- Middle piece of a robot's left wrist: it bends on the forearm, and holds the drive that swings the hand.
- Datum: the point where the two axes cross. X, the bend axis, points outward; Y, the swing axis, to the back.
- Forearm: carries the part on one side only, by a bearing 30 x 41 x 5 mm between X -35.5 and -40.5. The forearm's cheek begins at X -34.5.
- Crank, beyond the bearing: turns the part, clamps the inner ring and slips 1.2 mm over the part's end. Four M4 and two 4 mm pins on a 20 mm circle.
- Swing drive: seat at Y 21, body 58 mm, eight M2.5 on a 63 mm circle; with its plugs it reaches 57 mm forward of the seat.
- Cap at the front end: three M2.5 on a 61 mm circle.
- A 5 mm cable enters near the cap, on the outer side.
- Loads: 37 N m at the crank; 20 N m of bending with the forearm rolled.

The part is a can for the drive with a stub on one side. I mill both from one block of 6061-T6, because a separate stub would need a joint exactly where the hand's whole load passes.

The can is 68 mm across and 67 mm long, which leaves about 10 mm ahead of the plugs for the leads. It is bored 58 mm at the seat and 56 mm beyond, so 5 to 6 mm of wall takes the M2.5 threads. Its inner side is flat at X -34, half a millimetre from the cheek. A low shoulder there stops the bearing.

The 30 mm stub ends 1.2 mm past the bearing, to centre the crank. Under 20 N m it sees about 20,000 / 2,310 = 9 MPa, with the holes in its end taken off.

The pins take the torque: 37,000 / 20 = 1.85 kN each. Their holes are a press fit and are reamed after the stub is clocked in. The M4 threads stop before the bore. A 12 mm wide notch at the cap end lets the cable in.

The model, in build123d:

```python
"""Left wrist body."""

import math
from functools import cache
from types import SimpleNamespace
from build123d import *

SLIP = 0.03
PRESS = 0.02
LEAD_IN = 0.4
PITCH = {2: 0.4, 2.5: 0.45, 3: 0.5, 4: 0.7, 5: 0.8, 6: 1, 8: 1.25}
TAP_DRILL = {2: 1.6, 2.5: 2.05, 3: 2.5, 4: 3.3, 5: 4.2, 6: 5, 8: 6.8}
SMALL = SimpleNamespace(name="small", bearing=(17, 26, 5), front=(17, 23, 4), strip=0.3, flats=16.2, bore=14.5, tube=14, post_circle=45, post_angle=-40, post=2.5, ring=21, board=52,
                        lead_at=21.9, lead=4.3, pads=(4.6, 1.15), coil_at=(22, 62), plug=(10.2, 21, 5.2), plug_at=(15, 5.5), pins=(5, 14.7, 1.9))
LARGE = SimpleNamespace(name="large", bearing=(30, 42, 7), front=(30, 37, 4), strip=0.6, flats=28.4, bore=26, tube=24, post_circle=74, post_angle=-30, post=3, ring=36, board=84,
                        lead_at=37, lead=6.1, pads=(6, 2.15), coil_at=(36.5, 50), plug=(15.5, 28, 8.2), plug_at=(24, 10), pins=(7.2, 21.65, 2.7))
BRAKES = [SimpleNamespace(name=name, rear=rear, d=d, long=long, holds=holds, grams=grams)
          for name, rear, d, long, holds, grams in (("small", SMALL, 38, 10, 0.6, 62), ("large", LARGE, 62, 13, 2.5, 190), ("knee", LARGE, 66, 20, 5, 360))]  # the ankle takes the knee's
RING_WIDE = 2.5
RING_GAP = 0.6
ENCODER_ROOM = 7


def module_size(**sizes):
    """One size of joint module, with the stations along its axis."""
    s = SimpleNamespace(**{"gear": sizes["name"], "unit": f"unit {sizes['name']}", "relief": 0, "lead_at": sizes["brake"].rear.lead_at, **sizes})
    s.rear = s.brake.rear
    s.input_z = -s.depth - 0.5
    s.stack_z = -s.depth - 1 - s.winding - s.stack
    s.wall_z = s.stack_z - s.winding - 1
    s.back_z = s.wall_z - s.rear.bearing[2] - 1
    s.ring_z = s.back_z - s.brake.long - RING_GAP - RING_WIDE
    s.tube_z = s.ring_z - RING_GAP - RING_WIDE
    s.board_z = s.back_z - s.brake.long - ENCODER_ROOM
    return s


S17S = module_size(name="17S", unit="cup unit 17", brake=BRAKES[0], ratio=120, rated=21, mean=27, peak=37, od=68, flange=11, circle=63, count=8, screw=(2.5, 20), body=55, depth=12, case=58, lip=3,
                   out=16, out_d=44, out_circle=30, out_count=6, out_screw=3, pilot=20, dowel=(3, 13, 8), in_circle=23, in_screw=(2, 16),
                   stator=50, stack=8, winding=4, gap=35, rotor=28, rim=1.6, torque=0.25, hub=(50, 12, 3), socket=60, grams=(285, 120, 55, 84, 28))
RING_PLATE = 12
SHOULDER_R = 58
BARREL_R = 43
YOKE_R = 45
CAPS = {"shoulder": (SHOULDER_R, 16, 9, 102, 3), "elbow": (BARREL_R, 17, 11, 76, 3), "yoke": (YOKE_R, 6, 3, 81, 2.5), "wrist": (34, 6, 2, 61, 2.5)}  # radius, height, bevel, screw circle, screw
WRIST_BEARING = (30, 41, 5)
RETAINER_X = -40.5
TRUNNION_OUT = 1.2
TRUNNION_CIRCLE = 20
WRIST_R = 34
WRIST_BACK = -46
SWING_OUT_Y = 40
SWING_SEAT_Y = SWING_OUT_Y - S17S.out - S17S.lip
X, Y, Z = Vector(1, 0, 0), Vector(0, 1, 0), Vector(0, 0, 1)
CUT = Mode.SUBTRACT
CENTRE = [(0, 0)]


def frame(origin=(0, 0, 0), z=Z, x=None):
    """A place whose Z looks along z. Its X is the parent's X, or Y where z lies along X."""
    return Plane(origin, x_dir=x or (Y if abs(Vector(z).X) > 0.99 else X), z_dir=z).location


def facing(way, level, points=CENTRE):
    """Places that look along an axis, at that coordinate; points give the other two coordinates in their order."""
    k = [abs(v) for v in way].index(1)
    return [frame((*p[:k], level, *p[k:]), way) for p in points]


def ring(d, count, start=None, centre=(0, 0)):
    """A bolt circle, straddling the X axis unless it has a start angle."""
    turns = [math.radians((180 / count if start is None else start) + 360 * k / count) for k in range(count)]
    return [(centre[0] + d / 2 * math.cos(t), centre[1] + d / 2 * math.sin(t)) for t in turns]


def outline(*corners):
    """A face through corners (u, v) or (u, v, blend radius)."""
    points, runs = [Vector(*c[:2]) for c in corners], []
    if sum(a.cross(b).Z for a, b in zip(points, points[1:] + points[:1])) < 0:
        return outline(*corners[::-1])
    for k, (p, corner) in enumerate(zip(points, corners)):
        if len(corner) < 3 or not corner[2]:
            runs.append([p])
            continue
        a, b = (points[k - 1] - p).normalized(), (points[(k + 1) % len(points)] - p).normalized()
        half, r = math.acos(a.dot(b)) / 2, corner[2]
        runs.append([p + a * (r / math.tan(half)), p + (a + b).normalized() * (r / math.sin(half) - r), p + b * (r / math.tan(half))])
    edges = []
    for run, following in zip(runs, runs[1:] + runs[:1]):
        edges += [Edge.make_three_point_arc(*run)] if len(run) == 3 else []
        edges += [Edge.make_line(run[-1], following[0])] if (run[-1] - following[0]).length > 1e-6 else []
    return Face(Wire(edges))


def oblong(u0, u1, v0, v1, r=0):
    return outline((u0, v0, r), (u1, v0, r), (u1, v1, r), (u0, v1, r))


def disc(d, centre=(0, 0)):
    return Face(Wire.make_circle(d / 2, Plane((*centre, 0))))


def pad(face, axis, start, end, mode=Mode.ADD):
    """Extrudes a sketch in the part being built."""
    plane = Plane.YZ if axis == X else Plane.XZ if axis == Y else Plane.XY
    extrude(face.moved(Location(axis * start) * plane.location), end - start, dir=axis, mode=mode)


def spun(*profile):
    """A solid of revolution about Z through corners (radius, z)."""
    return Solid.revolve(outline(*profile).moved(Plane.XZ.location), 360, Axis.Z)


def sink(places, *profile):
    tool = spun(*profile)
    add([tool.moved(at) for at in places], mode=CUT)


def drill(places, d, depth):
    sink(places, (0, 0), (d / 2, 0), (d / 2, -depth), (0, -depth))


def tap(places, m, depth, run_on=2.5, flat=False):
    """Blind threads, with the tap drill's run-on, in pitches, and its point; a flat-bottom drill spares a thin floor."""
    r, floor = TAP_DRILL[m] / 2, -depth - run_on * PITCH[m]
    sink(places, (0, 0), (m / 2, 0), (m / 2, -depth), (r, -depth), (r, floor), (0, floor if flat else floor - 0.6 * r))


def seat(places, d, depth):
    """A fitted bore with its lead-in."""
    sink(places, (0, 0), (d / 2 + LEAD_IN, 0), (d / 2, -LEAD_IN), (d / 2, -depth), (0, -depth))


def module_seat(s, way, level, thick, centre=(0, 0)):
    """Bore and threads that carry a joint module."""
    seat(facing(way, level, [centre]), s.case, thick)
    places = facing(way, level, ring(s.circle, s.count, centre=centre))
    if thick > RING_PLATE:
        tap(places, s.screw[0], 7.5)
    else:
        drill(places, s.screw[0], thick)


def cap_holes(name):
    return ring(CAPS[name][3], 4) if name == "elbow" else ring(CAPS[name][3], 3, 90)


def trunnion_holes():
    return ring(TRUNNION_CIRCLE, 4)


@cache
def make_left_wrist_body():
    """Holds the swing module; its trunnion runs in the cheek and takes the crank."""
    r, end = WRIST_R, RETAINER_X - TRUNNION_OUT
    with BuildPart() as body:
        pad(outline((-r, -20), (-19, -r, 16), (r, -r, r), (r, r, r), (-19, r, 16), (-r, 20)), Y, WRIST_BACK, SWING_SEAT_Y)
        pad(disc(WRIST_BEARING[0] + 3.4), X, RETAINER_X + WRIST_BEARING[2], -r)
        pad(disc(WRIST_BEARING[0] - SLIP), X, end, -r)
        module_seat(S17S, Y, SWING_SEAT_Y, 16)
        drill(facing(Y, SWING_SEAT_Y), S17S.case - 2, SWING_SEAT_Y - WRIST_BACK)
        tap(facing(-X, end, trunnion_holes()), 4, 9.5)
        drill(facing(-X, end, ring(TRUNNION_CIRCLE, 2, 0)), 4 - PRESS, 17)
        tap(facing(-Y, WRIST_BACK, [(x, -z) for x, z in cap_holes("wrist")]), 2.5, 7)
        pad(oblong(20, 40, -6, 6), Y, WRIST_BACK, WRIST_BACK + 9, CUT)  # cable way
    return body.part


result = make_left_wrist_body()
```
